Design the piston of a short double-acting air cylinder. Z is measured from the cylinder's rear face with the piston fully back; mm.

- Bore 32, straight from Z 8.1 to 20.5, then 32.4 to the end wall at Z 25.5.
- A boss 17 across stands on that wall, its top at Z 21; it stops the piston after 5.1 of travel.
- Rear cover: as far forward as Z 7.2.
- Rod: 9.97 across, end face at Z 14.3, tapped M5.
- Bolt: head 8.5 across and 5 high, with an O-ring that must seal round it; shank 8, its first 2 without thread. Clamp force about 5 kN.
- Carries a two-lobed seal 32 × 24 × 2.6 and a slit magnet ring 31.5 × 20 × 4.
- Helps to guide the rod against side load.
- 0.6 MPa on either side, 60 cycles a minute.
- 2,000 a year.

Everything is round, so the piston is turned, then hard anodised to slide in the bore. The bolt's head bears on about 28 mm², so 5 kN gives 180 MPa. That is too near the yield of 6061 for comfort, so I use 7075-T6.

The piston is 11.6 mm long, plus a 0.3 mm hub at the rear, and 31 mm across outside its guide land. From the rear come the seal groove, 24 mm at the root and 3.4 wide, a guide land 31.9 mm across and 2 wide, and the magnet's groove. The land ends at Z 14.4, or 19.5 when open, so it never leaves the straight bore.

A 17.6 mm recess swallows the boss; its floor at Z 15.9 sets the 5.1 mm stroke. Below it a 10 mm pilot centres the rod.

The bolt's head sits in an 8.7 mm bore with a 30° lead-in for the O-ring. Its seat at Z 12.3 keeps the head 0.1 mm ahead of the cover's limit and leaves a 2 mm web to clamp.

The part in FreeCAD (millimetres):

```python
"""Piston. Its rear face is z = 0, which is Z 8 in the cylinder with the piston fully back; the hub stands behind it, and +z points to the rod."""

import math
import FreeCAD as App
import Part
from FreeCAD import Vector

EDGE, SMALL_EDGE = 0.3, 0.2  # usual lead-in and edge break
SEAL_LEAD = 30  # angle of the lead-ins that a seal passes
BORE_D = 32
FLOOR_Z = 25.5
WALL_T = 2
BORE_LEAD = 0.9  # length of the seals' lead-ins
BOSS_H = 4.5
ROD_D = 10
BOSS_Z, CHAMBER_Z = FLOOR_Z - BOSS_H, FLOOR_Z + WALL_T
JAW_TRAVEL = 4
WEDGE_ANGLE = 40
SLOPE = math.tan(math.radians(WEDGE_ANGLE))
HOOK_PLAY = 0.2
BACKLASH = HOOK_PLAY / math.cos(math.radians(WEDGE_ANGLE))  # play of the gripper jaws that the rod drives through a wedge; the piston takes it up at each reversal
STROKE = math.ceil(10 * (JAW_TRAVEL + BACKLASH) / SLOPE) / 10
STEM_L = 13.2
PISTON_Z, PISTON_L, PISTON_D = 8, 11.6, 31
LAND_D, LAND_W = BORE_D - 0.1, 2  # the stem's second bearing, between seal and magnet
HUB_D, HUB_H = 20, 0.3
SEAL_ROOT_D = 24
SEAL_AT = 1
SEAL_GROOVE_W = 3.4
MAGNET_BORE = 20
MAGNET_T = 4
MAGNET_PLAY = 0.2
MAGNET_AT = SEAL_AT + SEAL_GROOVE_W + LAND_W
RECESS_D, BOLT_HOLE_D, HEAD_BORE_D = 17.6, 5.5, 8.7
HEAD_SEAT_AT = 4.3  # the bolt's head clears the rear cover, even at the cover's foremost place
RECESS_AT = BOSS_Z - STROKE - PISTON_Z  # this floor meets the boss when the piston is fully forward and the jaws are open
STEM_SEAT_AT = CHAMBER_Z - STEM_L - PISTON_Z
LEAD_RISE = BORE_LEAD * math.tan(math.radians(SEAL_LEAD))


def half_section(points):
    """The face through (radius, z) points, to be revolved about Z."""
    corners = [Vector(r, 0, z) for r, z in points]
    return Part.Face(Part.makePolygon(corners + corners[:1]))


rim, land, head, seat, recess = PISTON_D / 2, LAND_D / 2, HEAD_BORE_D / 2, ROD_D / 2, RECESS_D / 2
seal_end, magnet_end = SEAL_AT + SEAL_GROOVE_W, MAGNET_AT + MAGNET_T + MAGNET_PLAY
piston = half_section([
    (0, -HUB_H), (HUB_D / 2, -HUB_H), (HUB_D / 2 + HUB_H, 0), (rim - SMALL_EDGE, 0), (rim, SMALL_EDGE),
    (rim, SEAL_AT), (SEAL_ROOT_D / 2, SEAL_AT), (SEAL_ROOT_D / 2, seal_end),
    (land - SMALL_EDGE, seal_end), (land, seal_end + SMALL_EDGE), (land, MAGNET_AT - SMALL_EDGE), (land - SMALL_EDGE, MAGNET_AT),
    (MAGNET_BORE / 2, MAGNET_AT), (MAGNET_BORE / 2, magnet_end), (rim, magnet_end),
    (rim, PISTON_L - EDGE), (rim - EDGE, PISTON_L), (0, PISTON_L)]).revolve(Vector(0, 0, 0), Vector(0, 0, 1), 360)

# From the rear: sealed bore for the bolt's head, bolt hole, pilot for the stem, recess for the boss
bores = half_section([
    (0, -HUB_H), (head + LEAD_RISE, -HUB_H), (head, BORE_LEAD - HUB_H), (head, HEAD_SEAT_AT), (BOLT_HOLE_D / 2, HEAD_SEAT_AT),
    (BOLT_HOLE_D / 2, STEM_SEAT_AT), (seat, STEM_SEAT_AT), (seat, RECESS_AT - EDGE), (seat + EDGE, RECESS_AT),
    (recess, RECESS_AT), (recess, PISTON_L - EDGE), (recess + EDGE, PISTON_L), (0, PISTON_L)]).revolve(Vector(0, 0, 0), Vector(0, 0, 1), 360)

result = piston.cut(bores)
Part.show(result)
```
